We need the lid of the hob's largest burner. It roofs the flame slots, so that gas leaves only sideways, and the user lifts it off to wash it. It lies loose on an aluminium crown and must find its own centre.

Datum: the crown's flat top. The top is a ring 87.8 mm inside and 92.8 mm outside, cut by 32 radial slots 5.5 mm deep; inside it the crown is hollow for at least 5 mm down. A thermocouple tip, 3 mm thick, stands 51 mm from the axis and ends 2.5 mm below the datum. A spark electrode at 49.3 mm ends 5.5 mm below it. Pans stand 18 mm above the datum.

The lid reaches about 300 °C and meets spilled food and dishwater. 100,000 a year.

At 300 °C, with salt water and scouring to follow, I choose enamelled steel: DC01EK sheet, the enamelling grade, 1.5 mm thick, blanked, pressed, fitted with four welded lugs and then enamelled. Plain DC01 may throw fish scales after firing. The pressed shape stays shallow and its thickness even, which suits both pressing and firing.

The cap is 100 mm across. Its edge turns down with a 3.5 mm outer radius and ends 2 mm below the crown's top, just above the thermocouple's tip. Inside, the curve of that edge starts 0.1 mm outside the crown's rim. On this curve alone, a cap put down up to 2 mm off-centre doesn't slide all the way back, for the curve starts level. At a friction coefficient of 0.3, and with the far side dragging on the flat, it stops where the curve slopes about 33°. That is 0.1 + 2 × sin 33° = 1.2 mm off-centre, with one side 2 × (1 - cos 33°) = 0.3 mm up.

So the edge alone doesn't centre the cap. That is left to four evenly spaced lugs of the same steel, wedges 3 mm wide, 5 mm long towards the axis and 4 mm deep, welded under the flat ring before enamelling. Their outer sides start at a radius of 43.5 mm, enamel included, and slope inward at 60° to the flat ring, so that their tips lie 4 / tan 60° = 2.3 mm further in. A cap put down 2 mm off-centre thus meets the crown's ring, 43.9 mm in radius, with a slope and not with a flat end. That slope is 60° towards a lug and 51° between two, well over the 33° at which the cap would stick, so it slides in. The lugs then keep it within 0.4 / cos 45° = 0.6 mm of its centre, where no side is more than 0.1 mm up. A lug may come to stand before a flame slot, but it doesn't shut it: gas passes through the 1.5 mm below the lug and the 0.4 to 2.7 mm between its slope and the ring.

A flat ring rests on the crown and closes the slots from above. Further in, a pressed groove about 1.5 mm deep runs round at a radius of some 31 mm. It stiffens the disc, which would otherwise be flat and free to warp in the enamelling furnace. It hangs into the crown's hollow, where there is room.

CAD program (OpenSCAD, mm):

```openscad
/*
Rapid cap.
*/

$fn = 96;

CAP = 100;
GROOVE = 68;
CAP_T = 1.5;
CAP_EDGE = 3.5;
GROOVE_DEPTH = 1.5;
LUG_R = 43.5;
LUG_L = 5;
LUG_W = 3;
LUG_H = 4;
LUG_RUN = 2.3;  // the run slopes the outer side at 60 degrees

ARC_STEP = 6;  // degrees per facet of a fillet


// Points of the arc that rounds corner c, on the way from a to b.
function fillet(a, c, b, radius) =
    let (
        u = (c - a) / norm(c - a),
        v = b - c,
        turn = atan2(cross(u, v), u * v),
        side = sign(turn),
        centre = c - u * radius * tan(abs(turn) / 2) + side * radius * [-u.y, u.x],
        start = atan2(u.y, u.x) - 90 * side,
        steps = ceil(abs(turn) / ARC_STEP)
    )
    [for (k = [0:steps])
        let (t = start + turn * k / steps)
        centre + radius * [cos(t), sin(t)]];


// The section runs past the axis, so that its inward offset reaches the axis too.
module cap_form() {
    r = CAP / 2;
    g = GROOVE / 2;
    inside = -2 * CAP_T;
    path = [
        [inside, CAP_T - 0.3],
        [g - 7.5, CAP_T - 0.3],
        [g - 3.5, CAP_T - GROOVE_DEPTH - 0.2],
        [g, CAP_T],
        [r, CAP_T],
        [r, -10]
    ];
    radii = [6, 2, 3, CAP_EDGE];
    polygon([
        path[0],
        for (i = [0:3]) each fillet(path[i], path[i + 1], path[i + 2], radii[i]),
        path[5],
        [inside, -10]
    ]);
}


// A wedge that slides the cap to its centre in the crown's ring. Its head is sunk in the sheet, to join them.
module lug() {
    r = LUG_R;
    end = LUG_R - LUG_L;
    rotate([90, 0, 0])
        linear_extrude(LUG_W, center = true)
            polygon([
                [r, CAP_T / 2],
                [r, 0],
                [r - LUG_RUN, -LUG_H],
                [end, -LUG_H],
                [end, CAP_T / 2]
            ]);
}


// The sheet that lies under the upper surface of the form, trimmed at the foot of its rounded edge.
module sheet() {
    rotate_extrude($fn = 192)
        intersection() {
            difference() {
                cap_form();
                offset(delta = -CAP_T) cap_form();
            }
            translate([0, CAP_T - CAP_EDGE]) square([CAP, 2 * CAP_EDGE]);
        }
}


// The sheet with four lugs welded on.
module cap() {
    union() {
        sheet();
        for (i = [0:3]) rotate(90 * i) lug();
    }
}


cap();
```
